Small printed eyes in a camera gimbal need a bearing to turn on. Each eye is 2.5 mm thick with a 4.25 mm hole, and stands 0.3 mm off the printed part that it turns against. A 2.2 mm tapping screw with a 4.2 mm head runs through the eye's centre into that part. The screw must be tight, yet the eye must swing up to 60° each way without binding or falling off. The highest radial load is 16 N, from a gear. It is dry inside the hull, at -5 to 45 °C, and nobody will oil it. Each vehicle has three such pivots, so 180 pieces are wanted a year.

A screw that clamps the eye directly would either bind it or work loose. So the screw clamps a rigid sleeve, and the eye turns on the sleeve.

The sleeve is 4 mm outside, 0.25 less than the hole, and 3.1 long under its flange. The eye and its gap take 2.8, which leaves 0.3 free under the flange however tight the screw is. The 5.5 mm flange, 1 thick, keeps the eye on and gives the screw's head a full seat. The bore is 2.3, just clear of the thread, so the wall stays 0.85.

Phosphor bronze runs dry against resin at this slow swing: 16 N over 4 x 2.5 mm is 1.6 MPa. It is turned from bar in one chucking, with a 0.2 chamfer to lead it into the eye.

The model, in OpenSCAD:

```openscad
// Pivot bush.

$fn = 96;

BUSH_D = 4;
BUSH_L = 3.1;
BUSH_FLANGE_D = 5.5;
BUSH_FLANGE_T = 1;

BUSH_OUTSIDE = [
    [BUSH_D / 2 - 0.2, 0],
    [BUSH_D / 2, 0.2],
    [BUSH_D / 2, BUSH_L],
    [BUSH_FLANGE_D / 2, BUSH_L],
    [BUSH_FLANGE_D / 2, BUSH_L + BUSH_FLANGE_T]
];
BUSH_BORE_D = 2.3;

module bush() {
    rotate([-90, 0, 0])
        rotate_extrude()
            polygon(concat(BUSH_OUTSIDE, [
                [BUSH_BORE_D / 2, BUSH_L + BUSH_FLANGE_T],
                [BUSH_BORE_D / 2, 0]
            ]));
}

bush();
```
